Where the right side shell and the back shell of a robot's torso meet, a 1 mm seam is left. This strip backs it, so that nobody sees inside and the two edges stay level.

- The seam runs upright, 135 mm behind the drive axle. The side shell stays on; the back shell comes off to the rear for service.
- Both shells are 3 mm thick. The torso's outside is 500 mm wide at height 276, 454 at 480, 422 at 610 and 382 at 790; its rear lies 220, 206, 196 and 182 mm behind the axle.
- A deck's upper face lies at height 281. A sloping cap begins about 869 mm up at the seam.
- The seam should look dark.
- No load but handling; 200 a year.

The strip has to follow the torso's curve over more than half a metre, so I vacuum form it from black ABS and saw it out. The sheet's own colour makes the seam dark without paint.

It lies 3.2 mm under the torso's outside: the shell's 3 mm and 0.2 mm for adhesive. It is 2 mm thick, enough for a strip that is bonded along its length.

Of its 24 mm width, measured fore and aft, 11.5 mm is bonded behind the side shell. The rest crosses the seam and leaves 11.5 mm for the back shell to lap over. That half has no adhesive, so the back shell still draws off to the rear, and on its return the strip stops its edge from sinking in.

It starts 1 mm above the deck and ends 2 mm below the cap, about 867 mm up at the seam. A strip that ended at 840 mm would leave the seam's top 27 mm open to the inside. The top is sawn to the cap's slope, which rises 20° toward the rear.

The part in CadQuery (millimetres):

```python
"""Right seam strip."""

import math
import cadquery as cq

WALL = 3
SEAM = 1
BOND = 0.2
BULGE = 0.094  # how far the corners of a section stand out beyond an ellipse
TORSO_Z = 276
TORSO = [  # z, half width, front y, rear y
    (230, 253, -212, 223), (276, 250, -212, 220), (400, 238, -206, 212), (480, 227, -191, 206),
    (610, 211, -148, 196), (720, 199, -105, 188), (790, 191, -75, 182), (930, 175, -16, 170)]
STRIPE_T = 2
BACK_SEAM_Y = 135
SEAM_STRIP_W, SEAM_STRIP_DROP = 24, 2  # the last is how far it ends under the cap
SHOULDER = cq.Plane((0, -62, 797), (1, 0, 0), (0, -math.sin(math.radians(20)), math.cos(math.radians(20))))  # the torso's sloping top, where the cap begins
PLATE_T = 4.76
DECK_Z = TORSO_Z
DECK_TOP = DECK_Z + PLATE_T


def row_at(rows, z):
    """The sizes at height z, on a smooth curve through the rows."""
    k = min(max(sum(r[0] <= z for r in rows) - 1, 0), len(rows) - 2)
    before, a, b, after = rows[max(k - 1, 0)], rows[k], rows[k + 1], rows[min(k + 2, len(rows) - 1)]
    step = b[0] - a[0]
    t = (z - a[0]) / step
    return [(1 + 2 * t) * (1 - t) ** 2 * a[i] + t * t * (3 - 2 * t) * b[i]
            + step * t * (1 - t) * ((1 - t) * (b[i] - before[i]) / (b[0] - before[0]) - t * (after[i] - a[i]) / (after[0] - a[0])) for i in range(1, len(a))]


def skin_point(rows, turn, z):
    """The skin at height z, turn degrees round from the front."""
    half, front, rear = row_at(rows, z)
    t = math.radians(turn)
    full = 1 + BULGE * math.sin(2 * t) ** 2
    return cq.Vector(half * full * math.sin(t), (front + rear) / 2 - (rear - front) / 2 * full * math.cos(t), z)


def skin_normal(rows, turn, z):
    """The outward direction square to the skin there."""
    along = skin_point(rows, turn + 0.1, z) - skin_point(rows, turn - 0.1, z)
    return along.cross(skin_point(rows, turn, z + 1) - skin_point(rows, turn, z - 1)).normalized()


def under_skin(rows, turn, z, depth):
    """The point at height z that lies depth under the skin."""
    normal = skin_normal(rows, turn, z)
    level = cq.Vector(normal.x, normal.y, 0)
    return skin_point(rows, turn, z) - level * (depth / level.dot(level))


def steps(first, last, count):
    return [first + (last - first) * k / count for k in range(count + 1)]


def skin(depth):
    """Torso as one solid, depth under the outside."""
    turns = steps(0, 360, 32)
    knots = [math.radians(t) for t in turns]
    sections = []
    for z in steps(TORSO[0][0], TORSO[-1][0], 16):
        points = [under_skin(TORSO, t, z, depth) for t in turns[:-1]]
        sections.append(cq.Wire.assembleEdges([cq.Edge.makeSpline(points, periodic=True, parameters=knots)]))
    return cq.Solid.makeLoft(sections)


def shell_of(low, high, outer=0, inner=WALL):
    """The wall of the torso inside a box."""
    return (
        cq.Workplane(origin=low)
        .box(*(b - a for a, b in zip(low, high)), centered=False)
        .intersect(cq.Workplane(obj=skin(outer)))
        .cut(cq.Workplane(obj=skin(inner)))
    )


def make_left_seam_strip():  # bonded behind the side shell's rear edge; the back shell laps over its other half
    low, high = (100, BACK_SEAM_Y - SEAM_STRIP_W / 2, DECK_TOP + SEAM), (300, BACK_SEAM_Y + SEAM_STRIP_W / 2, 900)
    above = cq.Workplane(SHOULDER).workplane(offset=-SEAM_STRIP_DROP).rect(1000, 1000).extrude(200)
    return shell_of(low, high, WALL + BOND, WALL + BOND + STRIPE_T).cut(above)  # its top follows the cap


result = make_left_seam_strip().mirror("YZ")
```
